Needed: the screw that keeps a feed roller on its fixed axle and also lets grease in. Users undo it to change the roller. 9,000 a year.

Take the outer face of the washer under its head as zero.

- The washer is 2.5 mm thick. Behind it the axle has an M12 thread, 18 mm deep, with a 5 mm grease channel on its axis.
- A standard M6 grease nipple must be reachable from the front. Its thread is 5.5 mm long, its hexagon 7 mm, and it stands 10.5 mm above its seat.
- Nothing may stand out past the machine's hood, 17.3 mm in front of zero.
- The head lies in the roller's dished hub. The dish is 85 mm wide at its rim, which stands 12.3 mm in front of zero.
- The roller pushes outward with up to 150 N.
- Sawdust all round; an ordinary spanner must fit.

The screw has to be hollow, which rules out a standard bolt. I turn it from sawn C45 hexagon bar, 18 mm across flats, so that the spanner faces come with the bar, and zinc-plate it against rust. The 8 mm head ends 4.3 mm inside the hub's rim, so it takes a cranked ring spanner or a socket; a flat open-ended spanner can't reach it.

The head is 8 mm high. With the nipple on top it would stand 18.5 mm out, past the hood. So a 12 mm recess, 4.5 mm deep, sinks the nipple's seat into the head. The tip then reaches 14 mm, and the recess leaves room for a socket on the 7 mm hexagon.

From that seat an M6 thread runs 8 mm deep, and a 5 mm hole carries on to the screw's end, where it meets the axle's channel.

The shank is 17.5 mm long. Less the washer, 15 mm enters the axle's 18 mm thread, so the screw clamps the washer before it bottoms. Where the M6 thread lies inside the M12, about 48 mm2 of steel remains; 150 N is 3 MPa there, and the rest is for tightening.

CAD program (FreeCAD, mm):

```python
"""Roller screw. Hollow, with the grease nipple sunk in its head, which bears at z = 0."""

import math
import FreeCAD as App
import Part
from FreeCAD import Vector

TAP_DRILL = {4: 3.3, 5: 4.2, 6: 5, 8: 6.8, 10: 8.5, 12: 10.2, 16: 14}
AXLE_M = 12
ROLLER_SCREW_AF, ROLLER_SCREW_HEAD, ROLLER_SCREW_L = 18, 8, 17.5


def polar(r, angle, about=(0, 0)):
    return about[0] + r * math.cos(math.radians(angle)), about[1] + r * math.sin(math.radians(angle))


def rod(d, start, end):
    """A plain cylinder between two points: a hole, a pin or a core print."""
    way = Vector(*end) - Vector(*start)
    return Part.makeCylinder(d / 2, way.Length, Vector(*start), way)


ROLLER_SCREW_CORNERS, NIPPLE_SEAT = ROLLER_SCREW_AF / math.cos(math.pi / 6), -3.5

# Hexagon head, its corners chamfered by a cone over the last 1 mm
corners = [Vector(*polar(ROLLER_SCREW_CORNERS / 2, 60 * k), -ROLLER_SCREW_HEAD) for k in range(6)]
hexagon = Part.Face(Part.makePolygon(corners + corners[:1])).extrude(Vector(0, 0, ROLLER_SCREW_HEAD))
end_radius = ROLLER_SCREW_AF / 2 - 0.3
flare = ROLLER_SCREW_CORNERS / 2 - end_radius
head = hexagon.common(Part.makeCone(end_radius, end_radius + flare * ROLLER_SCREW_HEAD, ROLLER_SCREW_HEAD,
                                    Vector(0, 0, -ROLLER_SCREW_HEAD)))

# Shank with a chamfered end
shank = rod(AXLE_M, (0, 0, 0), (0, 0, ROLLER_SCREW_L - 1.2))
tip = Part.makeCone(AXLE_M / 2, AXLE_M / 2 - 1.2, 1.2, Vector(0, 0, ROLLER_SCREW_L - 1.2))
screw = head.multiFuse([shank, tip]).removeSplitter()

# Nipple recess, M6 thread and grease channel
for hole in (rod(12, (0, 0, -ROLLER_SCREW_HEAD), (0, 0, NIPPLE_SEAT)),
             rod(6, (0, 0, NIPPLE_SEAT), (0, 0, NIPPLE_SEAT + 8)),
             rod(TAP_DRILL[6], (0, 0, NIPPLE_SEAT), (0, 0, ROLLER_SCREW_L))):
    screw = screw.cut(hole)

result = screw.removeSplitter()
Part.show(result)
```
